Fifteen cables and hoses rise through the hollow waist gearing of a robot. A part is needed that guards them from the turning sleeve and keeps the grease out of their way.

Heights are from the underside of the gearing's output; up is positive.
- Output: 90 mm bore from 0 to 20. Its underside has four M6 threads, 12 deep, on a 112 mm circle, and is free to 190 mm diameter.
- Input sleeve: 96 mm bore from 20 to 135, turning at up to 625 rpm.
- Turret: 90 mm bore from 170 to 202. A cable clamp sits on its top at 202, and nothing may stand above that.
- Output and turret turn together.
- Lines: they fill a 66 mm circle and twist by 165° each way.
- Grease surrounds the part between the two bores and must not pass either.
- It goes in from below. 300 a year.

Both 90 mm bores belong to parts that turn together, so the tube can be fixed to one and slide into the other. It is turned from hollow bar in C45 and blackened.

The outside is 89.94 mm. That slips into both bores and leaves 3 mm all round to the turning sleeve. The bore is 76 mm, 10 mm more than the lines need, so they can twist.

Two O-ring grooves, 2.4 mm deep, lie at 10 and 180 mm, each inside one of the bores. The 7 mm wall leaves 4.6 mm under them. The upper end has a 1.5 mm chamfer to lead it in.

A flange, 130 mm across and 6 mm thick, takes four M6 screws from below. The tube ends level with the turret at 202 mm, and both mouths are chamfered by 2 mm, as the lines bear there.

The model, in OpenSCAD:

```openscad
// Cable tube.

$fn = 180;

FIT = 0.03;  // taken off the tube's radius: f7 in an H7 bore

TUBE = 90;
TUBE_BORE = 76;
TUBE_FLANGE = 130;
TUBE_FLANGE_THICK = 6;
TUBE_LENGTH = 202;
TUBE_SCREWS_PCD = 112;
TUBE_SCREW_HOLE = 6.6;
TUBE_RINGS = [180, 10];
O_RING_GROOVE = [2.4, 4.15];  // depth, width

BORE_CHAMFER = 2;
FLANGE_CHAMFER = 0.5;
TUBE_CHAMFER = 1.5;

eps = 0.01;

// A pattern of places on a pitch circle.
module ring(pcd, count, start = 0) {
    for (k = [0 : count - 1])
        rotate(start + 360 * k / count)
            translate([pcd / 2, 0])
                children();
}

module ring_groove(r, z) {
    translate([r - O_RING_GROOVE[0], z - O_RING_GROOVE[1] / 2])
        square([O_RING_GROOVE[0] + eps, O_RING_GROOVE[1]]);
}

// Radius and height, for a revolve about Z.
module tube_section() {
    bore = TUBE_BORE / 2;
    flange = TUBE_FLANGE / 2;
    r = TUBE / 2 - FIT;
    bottom = -TUBE_FLANGE_THICK;

    difference() {
        polygon([
            [bore, bottom + BORE_CHAMFER],
            [bore + BORE_CHAMFER, bottom],
            [flange - FLANGE_CHAMFER, bottom],
            [flange, bottom + FLANGE_CHAMFER],
            [flange, 0],
            [r, 0],
            [r, TUBE_LENGTH - TUBE_CHAMFER],
            [r - TUBE_CHAMFER, TUBE_LENGTH],
            [bore + BORE_CHAMFER, TUBE_LENGTH],
            [bore, TUBE_LENGTH - BORE_CHAMFER]
        ]);
        for (z = TUBE_RINGS)
            ring_groove(r, z);
    }
}

difference() {
    rotate_extrude()
        tube_section();
    ring(TUBE_SCREWS_PCD, 4, 45)
        translate([0, 0, -TUBE_FLANGE_THICK - eps])
            cylinder(d = TUBE_SCREW_HOLE, h = TUBE_FLANGE_THICK + 2 * eps);
}
```
